- Bottom of the tilting box that holds a welding table's spindle. It steadies the lower end of the spindle's bearing tube.
- Datum: the spindle axis at x = y = 0, y backwards, z up from the floor's underside.
- Bearing tube: 120 mm outside diameter, on the axis. It passes through and stands 14 mm out below.
- Side plates: inner faces at x ±202.
- Back plate: 12 mm thick, stands on the floor at z 12, rear face at y 117.
- Front cover: lies on the plane y −71, with one M5 screw at x 0, z 6.
- Load: 11 kN from the tube, fore and aft in the floor's plane, when the table stands vertical with its heaviest work.
- Spatter and grinding dust. 300 a year.

The load lies in the floor's plane, so a flat plate is enough: S235, 12 mm thick, laser cut to 404 × 188 mm and welded to its neighbours. The tube bears on it with 11,000 / (120 × 12) = 7.6 MPa. Each side edge passes on half the load at 5,500 / (188 × 12) = 2.4 MPa in shear.

The opening is 120.2 mm, which lets the tube slide through before it is welded. The bearings' seats are bored afterwards, so this hole need not be precisely placed. Its size does matter: the tube has only 0.1 mm of room all round, and a laser can miss by about 0.2 mm in 12 mm plate. Order the hole as 120.2 mm +0.4/0, so that the tube always enters; the weld bridges the 0.3 mm that this may leave on each side.

In front of the opening only 10.9 mm of metal remains. The cover's M5 thread is tapped into that edge. Its 14 mm depth breaks through into the tube's opening, so the cover screw should reach in less than 10.9 mm.

The model, in CadQuery:

```python
"""Cradle floor."""

import cadquery as cq

PLATE = 12
EDGE_THREAD = 14  # M5 in a plate's edge
CRADLE_HALF = 214
CRADLE_FRONT = -71
CRADLE_REAR = 117
CRADLE_IN = CRADLE_HALF - PLATE
TUBE_D = 120

floor = (
    cq.Workplane("XY", origin=(0, CRADLE_FRONT, 0))
    .box(2 * CRADLE_IN, CRADLE_REAR - CRADLE_FRONT, PLATE, centered=(True, False, False))
    .faces(">Z")
    .workplane(origin=(0, 0, 0))
    .hole(TUBE_D + 0.2)
)

thread = (
    cq.Workplane("XZ", origin=(0, CRADLE_FRONT, PLATE / 2))
    .circle(5 / 2)
    .extrude(-EDGE_THREAD)
)

result = floor.cut(thread)
```
